Encoder and interface board at the back of a servo motor need a cover that keeps out dust and splashes (IP64) at about 100 °C inside. It sits on a gasket, taken as z = 0, over a round pilot of 56.9 mm that reaches z = 2.5, with four M4 threads on radius 35 at 40, 140, 220 and 320°. Beneath it stand a board 62 mm across, notched at the four screws, and plugs reaching z = 35.5. A signal socket with a 22 mm square collar comes in from above (+y) at z = 19; its collar rests at y = 44, and its spigot, 17.6 x 16.6 mm, goes 6 mm deep and is potted. The motor's length allows 40.5 mm behind the gasket. We need 20,000 a year.

A closed shell with a side opening, wanted in thousands, is a die casting. I use A380, which also shields the electronics, and one slide forms the socket's tower.

The cap is 81 mm across at the gasket, with 3 mm walls and 1.5° of draft. Behind the narrow flute on each side the wall thins to 1.1 mm. Above z = 31.5 it tapers to 64 mm. Its roof starts at 37.5 mm, 2 mm clear of the plugs, so the cap is 40.5 mm long.

The four screws stand in open flutes on 5 mm lugs. Short M4 screws then do, and they stay outside the sealed room. The backs of the flutes reach inward to the pilot, so I bore them to 57 mm and they centre the cap without a separate rim.

The tower is 22 mm square to match the collar, and its opening leaves 0.05 mm a side round the spigot for potting. Only the gasket face, the centring bore and the screw holes are machined.

The model, in build123d:

```python
"""Encoder cap."""

import math
from functools import cache
from build123d import *

GASKET_Z = 165
END_Z = 206
GASKET_T = 0.5
CAP_Z = GASKET_Z + GASKET_T
CAP_L = END_Z - CAP_Z
EDGE_R = 2
STOCK = 0.5  # on machined faces
CAST_R = 1.5
CLEAR = {2.5: 2.7, 3: 3.4, 4: 4.5, 5: 5.5, 6: 6.6}
FLANGE_DRAFT = 2
RECESS_DRAFT = 3
CAP_PILOT_D = 57
CAP_PILOT_H = 3
CAP_D, CAP_DRAFT, CAP_SHOULDER = 81, 1.5, 31.5
CAP_END_D, CAP_WALL = 64, 3
CAP_SCREW_R, CAP_SCREW_ANGLES, CAP_LUG_T, FLUTE_R = 35, (40, 140, 220, 320), 5, 3.8
SLIT_ANGLES, SLIT_W, SLIT_DEPTH = (8, 172), 4, 1.6
TOWER_W, TOWER_L, TOWER_Z, TOWER_Y, TOWER_R = 22, 22, 19, 44, 4
JACK_W = 16.5
JACK_L = 15.5


def lean(depth, angle):
    return depth * math.tan(math.radians(angle))


def polar(r, angle):
    return r * math.cos(math.radians(angle)), r * math.sin(math.radians(angle))


CAP_SCREWS = [polar(CAP_SCREW_R, angle) for angle in CAP_SCREW_ANGLES]


def turns(angles):
    return [Rot(0, 0, angle) for angle in angles]


def outline(corners, plane=Plane.XY):
    """A closed outline through corners (x, y), or (x, y, radius) where they are rounded."""
    backward = sum(a[0] * b[1] - a[1] * b[0] for a, b in zip(corners, corners[1:] + corners[:1])) < 0
    with BuildSketch(plane) as sketch:
        Polygon(*[c[:2] for c in (corners[::-1] if backward else corners)], align=None)
        for radius in sorted({c[2] for c in corners if len(c) == 3}):
            fillet([v for v in sketch.vertices() if any(c[2:] == (radius,) and math.dist((v.X, v.Y), c[:2]) < 1e-4 for c in corners)], radius)
    return sketch.sketch


def half_section(*corners):
    """An outline of corners (r, z), to be revolved about the axis."""
    return outline(list(corners), Plane.XZ)


def patch(x0, x1, y0, y1, radius):
    with BuildSketch() as sketch:
        with Locations(((x0 + x1) / 2, (y0 + y1) / 2)):
            RectangleRounded(x1 - x0, y1 - y0, radius)
    return sketch.sketch


def spoke(r0, r1, width):
    with BuildSketch() as sketch:
        SlotCenterPoint(((r0 + r1) / 2, 0), (r1, 0), width)
    return sketch.sketch


def drafted(sketch, start, end, angle, tip=0):
    """The sketch drawn out from z = start to z = end, narrowing by the draft angle, with an edge radius at its tip."""
    way = math.copysign(1, end - start)
    with BuildPart() as prism:
        extrude(Pos(0, 0, start) * sketch, end - start)
        draft([f for f in prism.faces() if abs(f.normal_at().Z) < 0.5], Plane((0, 0, start), z_dir=(0, 0, way)), angle)
        if tip:
            fillet(prism.edges().filter_by_position(Axis.Z, end - 0.01, end + 0.01), tip)
    return prism.part


CAP_REGISTER_CUT = [(CAP_PILOT_D / 2 + 0.3, 0), (CAP_PILOT_D / 2, 0.3), (CAP_PILOT_D / 2, CAP_PILOT_H), (CAP_PILOT_D / 2 - 1.5, CAP_PILOT_H)]
TOWER = Plane((0, TOWER_Y, TOWER_Z), x_dir=(1, 0, 0), z_dir=(0, 1, 0))


@cache
def cap_room():
    mouth, roof = CAP_D / 2 - CAP_WALL, CAP_L - CAP_WALL
    with BuildPart() as room:
        revolve(turns(CAP_SCREW_ANGLES)[0] * half_section((0, -STOCK), (mouth, -STOCK), (mouth - lean(CAP_SHOULDER, 1.8), CAP_SHOULDER - 1, CAST_R),
                             (CAP_END_D / 2 - 1.5, roof, CAST_R), (0, roof)), Axis.Z)
        with Locations(*turns(CAP_SCREW_ANGLES)):
            add(drafted(spoke(CAP_SCREW_R, CAP_D, 2 * (FLUTE_R + 4.2)), roof + 1, -1, 1.7), mode=Mode.SUBTRACT)
    return room.part


@cache
def encoder_cap_casting():
    shoulder = CAP_D / 2 - lean(CAP_SHOULDER + STOCK, CAP_DRAFT)
    foot = 8
    flare = lean(foot, FLANGE_DRAFT)
    with BuildPart() as casting:
        revolve(turns(CAP_SCREW_ANGLES)[0] * half_section((0, -STOCK), (CAP_D / 2, -STOCK), (shoulder, CAP_SHOULDER, EDGE_R), (CAP_END_D / 2, CAP_L, EDGE_R), (0, CAP_L)), Axis.Z)
        # Flutes for the screws, and a narrow one on each side
        with Locations(*turns(CAP_SCREW_ANGLES)):
            add(drafted(spoke(CAP_SCREW_R, CAP_D, 2 * (FLUTE_R + lean(CAP_L - CAP_LUG_T, 1))), CAP_L + 1, CAP_LUG_T, 1), mode=Mode.SUBTRACT)
        with Locations(*turns(SLIT_ANGLES)):
            add(drafted(spoke(shoulder - SLIT_DEPTH + SLIT_W / 2 + 0.5, CAP_D, SLIT_W + 1.5), CAP_L + 1, CAP_LUG_T, 1), mode=Mode.SUBTRACT)
        # Tower of the signal socket
        with Locations(TOWER):
            add(drafted(patch(-TOWER_W / 2 - flare, TOWER_W / 2 + flare, -TOWER_L / 2 - flare, TOWER_L / 2 + flare, TOWER_R), -foot, 0, FLANGE_DRAFT))
        add(cap_room(), mode=Mode.SUBTRACT)
        with Locations(TOWER):
            add(drafted(jack_outline(0.6), 0, -foot - 2, RECESS_DRAFT), mode=Mode.SUBTRACT)
    return casting.part


def jack_outline(more):
    return patch(-JACK_W / 2 - more, JACK_W / 2 + more, -JACK_L / 2 - more, JACK_L / 2 + more, CAST_R)


with BuildPart() as cap:
    add(encoder_cap_casting())
    split(bisect_by=Plane.XY, keep=Keep.TOP)
    # The backs of the flutes centre the cap on the pilot
    revolve(half_section((0, 0), *CAP_REGISTER_CUT, (0, CAP_PILOT_H)), Axis.Z, mode=Mode.SUBTRACT)
    with Locations(*CAP_SCREWS):
        Hole(CLEAR[4] / 2, CAP_LUG_T + 1)

result = cap.part
```
